Wound on a former 45 x 60 mm outside with 90 mm between its flanges, this coil must give 6.14 mH on a gapped core that yields 0.870 µH per turn squared, and carry 22 A continuously in 40 °C air with class F insulation. The next coil's centre is 80 mm away and air must pass between them; the ends go into lugs for 10 mm² conductor, with 9 mm barrels whose mouths lie 60 mm in front of the former's centre, one level with the top flange, out of a 7.5 mm slot, and one near the foot. Conductor price counts for more than compactness, and 12,000 are made a year.

The turns follow from the core: √(6,140/0.870) = 84. Aluminium needs more room than copper but costs much less for the same resistance, and the room is there.

Flat wire of 4.75 x 2.36 mm gives 10.7 mm², or 2.06 A/mm². Over its enamel it is 4.9 mm wide, so 17 turns and the helix's extra one take 88.2 of the 90 mm. Five layers make 85; the first gives up one turn to the bend where the wire rises. At 2.6 mm a layer the coil is 71 mm wide, leaving 9 mm to the next.

The leads are the wire's own ends, bent at 4 mm radius and run 26 mm out to fill the lug barrels, so nothing is joined inside. The coil is varnished and baked together with the core. With 53 mOhm cold, it loses about 36 W at 120 °C.

The model, in CadQuery:

```python
"""Outer winding. It starts at the top of the innermost layer and finishes at the foot of the outermost."""

from math import cos, radians, sin, tan
import cadquery as cq

WIRE_W, WIRE_T, WIRE_R = 4.75, 2.36, 0.8  # bare
LAYERS, LAYER_TURNS = 5, 17
TURN_PITCH, LAYER_T = 5, 2.6  # the wire is 4.9 x 2.51 over its enamel, and each layer lies on 0.05 of aramid paper
COIL_H = (LAYER_TURNS + 1) * TURN_PITCH
BUILD = LAYERS * LAYER_T
FORMER_W, FORMER_D, FORMER_R, SIDE_CROWN, FACE_CROWN = 45, 60, 4.5, 0.4, 1.5  # crowned, so that the wire lies tight
FLANGE_T = 2.2
BOBBIN_H = COIL_H + 2 * FLANGE_T
COIL_D = FORMER_D + 2 * BUILD
LEAD_BEND_R, LEAD_TAIL, START_INSET, FINISH_INSET = 4, 8, BUILD - LAYER_T / 2, 1.8
START_DROOP, FINISH_DROOP, FINISH_X, FINISH_Z = 3, 8, 2, -42
BARREL_L = 9
BARREL_AT = 17
START = cq.Location((0, -COIL_D / 2, BOBBIN_H / 2), (1, 0, 0), START_DROOP)  # palm flat
FINISH = cq.Location((FINISH_X, -COIL_D / 2, FINISH_Z), (1, 0, 0), FINISH_DROOP) * cq.Location(
    (0, 0, 0), (0, 1, 0), -90
)  # palm on edge


def former_outline(grow=0):
    """The outside of the bobbin's tube, or of the layers that build up on it by grow."""
    x, y = FORMER_W / 2 - SIDE_CROWN, FORMER_D / 2 - FACE_CROWN
    crowned = (
        cq.Workplane("XY")
        .moveTo(x, -y)
        .threePointArc((FORMER_W / 2, 0), (x, y))
        .threePointArc((0, FORMER_D / 2), (-x, y))
        .threePointArc((-FORMER_W / 2, 0), (-x, -y))
        .threePointArc((0, -FORMER_D / 2), (x, -y))
        .close()
        .val()
    )
    face = cq.Face.makeFromWires(crowned)
    outline = face.fillet2D(FORMER_R, face.Vertices()).outerWire()
    if grow:
        outline = outline.offset2D(grow)[0]
    return outline


def block(grow, z, height):
    """The former's outline, grown, as a solid that stands on z."""
    return cq.Workplane("XY").add(former_outline(grow)).toPending().extrude(height).translate((0, 0, z))


def lead(inset, lean=0):
    """The wire's end: it leaves its layer, inset behind the coil's face, and runs along -y into the lug."""
    along, down = -sin(radians(lean)), -cos(radians(lean))
    setback = LEAD_BEND_R * tan(radians(90 + lean) / 2)
    path = (
        cq.Workplane("YZ")
        .moveTo(-BARREL_AT - BARREL_L, 0)
        .lineTo(inset - setback, 0)
        .tangentArcPoint((inset + setback * along, setback * down), relative=False)
        .lineTo(inset + LEAD_TAIL * along, LEAD_TAIL * down)
        .wire()
        .val()
    )
    section = cq.Sketch().rect(WIRE_W, WIRE_T).vertices().fillet(WIRE_R)
    end = cq.Workplane("XZ", origin=(0, -BARREL_AT - BARREL_L, 0)).placeSketch(section).sweep(path)
    return end.val()


turn = block(BUILD, -WIRE_W / 2, WIRE_W).faces("|Z").edges().fillet(WIRE_R)
turns = (
    cq.Workplane("XY")
    .pushPoints([(0, 0, COIL_H / 2 - (n + 0.5) * TURN_PITCH) for n in range(LAYER_TURNS)])
    .eachpoint(lambda loc: turn.val().moved(loc))
)

winding = (
    block(BUILD - LAYER_T, -COIL_H / 2, TURN_PITCH)
    .union(block(BUILD - WIRE_R - 0.2, TURN_PITCH - COIL_H / 2, COIL_H - TURN_PITCH))
    .union(turns)  # the outer layer's helix as level turns
    .cut(block(0, -COIL_H, 2 * COIL_H))
)
winding = (
    winding.faces("<Z or >Z")
    .edges(
        cq.selectors.BoxSelector(
            (-FORMER_W / 2 - 1, -FORMER_D / 2 - 1, -COIL_H),
            (FORMER_W / 2 + 1, FORMER_D / 2 + 1, COIL_H),
            boundingbox=True,
        )
    )
    .fillet(WIRE_R)
    .union(cq.Workplane(obj=lead(START_INSET, START_DROOP).moved(START)))
    .union(cq.Workplane(obj=lead(FINISH_INSET).moved(FINISH)))
)

result = winding
```
